Behind the magnets of an outer-rotor motor goes a ring that carries their flux from pole to pole. We need 1,500 a year.

It holds 42 magnets, 10 mm long, alternating in polarity, whose outer faces lie on a circle of 84.36 mm. The flux through their faces averages about 0.7 T over the pole pitch. With z measured rearward along the axis, the magnets run from z 9.1 to 19.1. An aluminium web enters the ring from the rear with a spigot of 84.36 mm and stops against the ring's end at z 21.

The housing around it has a bore of 87.8 mm, and its front wall reaches z 8.6. The ring turns at up to 4,800 rpm and passes on 2.44 N m. It works in dry air, but damp can reach it in storage.

Flux sets the material and the wall. Half a pole's flux, from 3.16 mm of circumference, turns each way into the ring: 0.7 T x 3.16 / 1.2 = 1.8 T in a 1.2 mm wall. Mild steel carries that; aluminium would not. The outside is then 86.8 mm, which leaves 0.5 mm to the housing.

The bore is 84.4 mm, so magnets and spigot both have 0.04 mm on diameter for adhesive. The length of 11.9 mm starts flush with the magnets' front ends and reaches the web's shoulder.

Tube wastes least for such a thin ring. Bore, outside and seating end are turned in one chucking, because any runout goes straight into the air gap, and the ring is then parted off. A 0.2 mm chamfer at the rear leads the spigot in. Zinc plating keeps rust off.

The part in CadQuery (millimetres):

```python
"""Rotor ring. The magnets lie flush with its front end."""

import cadquery as cq

STATOR_D = 81
LAMINATIONS, LAMINATION_T = 49, 0.2            # thin strip: the iron runs at 1.2 kHz at rated speed
STACK = LAMINATIONS * LAMINATION_T
Z_STACK = 9.2
AIR_GAP = 0.4
MAGNET_T = 1.3
MAGNET_L = 10
ROTOR_D = 86.8
YOKE_BORE = STATOR_D + 2 * (AIR_GAP + MAGNET_T)
Z_MAGNET = Z_STACK + (STACK - MAGNET_L) / 2
Z_RIM, RIM_EDGE = 21, 0.2

yoke = (
    cq.Workplane("XY")
    .workplane(offset=Z_MAGNET)
    .circle(ROTOR_D / 2)
    .circle(YOKE_BORE / 2)
    .extrude(Z_RIM - Z_MAGNET)
    .faces(">Z")
    .edges(cq.selectors.RadiusNthSelector(0))
    .chamfer(RIM_EDGE)
)

result = yoke
```
